- Keeps radio noise in where two metal housing halves of an optical module meet.
- Two per module: 200,000 a year.
- Groove in the upper half: 0.85 wide, 0.55 deep, closed by the flat rim of the lower half.
- Groove's middle line, as distance from the module's rear tip and from its centre plane: (56, 6.5), (30.5, 6.5), (28.9, 8.1), (17.3, 8.1), with 1 mm corner radii. The second groove lies mirrored.
- Must touch both halves along its whole length and still fit in the groove when the halves meet metal to metal.
- Only three small screws close the halves, so it must be soft.
- Case 0 to 70 °C.

The bead has to conduct and yield under three small screws, so I choose conductive silicone with a round section, which deforms more easily than a flat strip.

At 0.7 mm diameter it stands 0.15 mm out of the 0.55 mm groove and is squeezed by 21% when the halves close. Its section is 0.385 mm² and the groove's is 0.468 mm², so the squeezed bead fills 82% and the metal faces can still meet.

It is pressed to the groove's path, with the two bends at 1 mm radius, in a mould that parts at the bead's middle. The shape is symmetrical about that plane, so the same piece turned over serves the other side.

The part in CadQuery (millimetres):

```python
"""Seam gasket. About the plane of its middle line."""

import math

import cadquery as cq

BEAD_D = 0.7
BEAD_LINE = [(-56, 6.5), (-30.5, 6.5), (-28.9, 8.1), (-17.3, 8.1)]
BEND_R = 1

# Both bends turn by 45 degrees
trim = BEND_R * math.tan(math.radians(22.5))
step = trim * math.sin(math.radians(45))

path = (
    cq.Workplane("XY")
    .moveTo(*BEAD_LINE[0])
    .lineTo(BEAD_LINE[1][0] - trim, BEAD_LINE[1][1])
    .tangentArcPoint((trim + step, step))
    .lineTo(BEAD_LINE[2][0] - step, BEAD_LINE[2][1] - step)
    .tangentArcPoint((trim + step, step))
    .lineTo(*BEAD_LINE[3])
)

bead = (
    cq.Workplane("YZ", origin=(BEAD_LINE[0][0], BEAD_LINE[0][1], 0))
    .circle(BEAD_D / 2)
    .sweep(path)
)

result = bead
```
